Seal under the lamp lens of an electronics case on a drone's arm.

- Lens foot: flat, 17 × 46, with a hollow of 11 × 23 in its middle.
- Case: flat face with a light slot of 7 × 20, on the same centre.
- Two M3 screws pass through lens and seal, 17 each side of the centre along the long axis. Their tapped holes open into the case; the screws carry a thread-locking patch.
- The nearest cooling fin stands 10.8 from the centre, along the short axis.
- It must keep out rain, hose water and crop chemicals, next to metal that warms and cools on every flight.
- It must not shade the slot.
- Needed: 240,000 a year.

Two flat faces and two light screws call for a soft flat seal, not a cord in a groove: a groove would cost room that the narrow foot doesn't have. Silicone stays elastic through the heating and cooling.

It is die cut from 1 mm sheet, 18 × 47 mm with 4 mm corners. That is 0.5 mm beyond the lens all round, so a slightly shifted seal still fills the joint, and it stays 1.8 mm clear of the fin.

The window is 9 × 22 mm, 1 mm clear of the slot on every side. The lens's hollow is wider still and runs past both ends of the window, so 3 mm of land is pressed under the lens's long sides. Between window and screw hole 4.3 mm remain. The holes are 3.4 mm, free for M3.

That play leaves a way in which the seal doesn't shut: water under a screw's head can run down the thread into the case. A locking patch on one side of the thread would let it by. The lens's two screws therefore have their patch of nylon all round the thread, where it sits in the case's metal, so that it locks and seals in one. Each time the lens has been off, new screws go in, since a worn patch may leak.

CAD program (build123d, mm):

```python
"""Lens gasket."""

from math import radians, tan
from build123d import *

GASKET_T = 1
LENS_SCREW = 17


def outline(points, radius=0):
    """A closed sketch through (x, y) or (x, y, corner radius)."""
    area = sum(a[0] * b[1] - a[1] * b[0] for a, b in zip(points, [*points[1:], points[0]]))
    with BuildSketch(mode=Mode.PRIVATE) as sketch:
        Polygon(*[tuple(p[:2]) for p in points][::1 if area > 0 else -1], align=None)
        for p in points:
            if r := p[2] if len(p) > 2 else radius:
                fillet(sketch.vertices().sort_by_distance((p[0], p[1], 0))[0], r)
    return sketch.sketch.face()


def oblong(x0, x1, y0, y1, radius=0):
    return outline([(x0, y0), (x1, y0), (x1, y1), (x0, y1)], radius)


def slab(width, height, radius=0, x=0, y=0):
    return oblong(x - width / 2, x + width / 2, y - height / 2, y + height / 2, radius)


def pad(sketch, z0, z1, draft=0, on=Location(), mode=Mode.ADD):
    """Extrudes the sketch from z0 to z1, narrowing by the draft on the way. on: one place or several."""
    down = z1 < z0
    with BuildPart(mode=Mode.PRIVATE) as feature:
        face = sketch.mirror(Plane.XZ) if down else sketch
        extrude(face if face.normal_at().Z > 0 else -face, abs(z1 - z0), taper=draft)
    add([place * Pos(0, 0, z0) * Rot(180 * down, 0, 0) * feature.part for place in (on if isinstance(on, list) else [on])], mode=mode)


def pocket(sketch, z0, z1, draft=0, on=Location()):
    pad(sketch, z0, z1, draft, on, Mode.SUBTRACT)


def turn(profile, on=Location(), mode=Mode.ADD):
    """Revolves (radius, z) or (radius, z, corner radius) about z."""
    with BuildPart(mode=Mode.PRIVATE) as feature:
        revolve(Plane.XZ * outline(profile), Axis.Z)
    add([place * feature.part for place in (on if isinstance(on, list) else [on])], mode=mode)


def boss(d, z0, z1, at=((0, 0),), draft=0, on=Location(), mode=Mode.ADD):
    """Round bosses, d across at z0 and narrowing toward z1."""
    turn([(0, z0), (d / 2, z0), (d / 2 - abs(z1 - z0) * tan(radians(draft)), z1), (0, z1)], [place * Pos(x, y) for place in (on if isinstance(on, list) else [on]) for x, y in at], mode)


def bore(d, z0, z1, at=((0, 0),), draft=0, on=Location()):
    boss(d, z0, z1, at, draft, on, Mode.SUBTRACT)


LENS_GASKET, LENS_WINDOW = (18, 47), [(-4.5, -11), (4.5, -11), (4.5, 11), (-4.5, 11)]

with BuildPart() as part:
    pad(slab(*LENS_GASKET, 4), 0, GASKET_T)
    pocket(outline(LENS_WINDOW), 0, GASKET_T)
    bore(3.4, 0, GASKET_T, [(0, -LENS_SCREW), (0, LENS_SCREW)])  # free for M3: the screws' all-round patch seals the thread

result = part.part
```
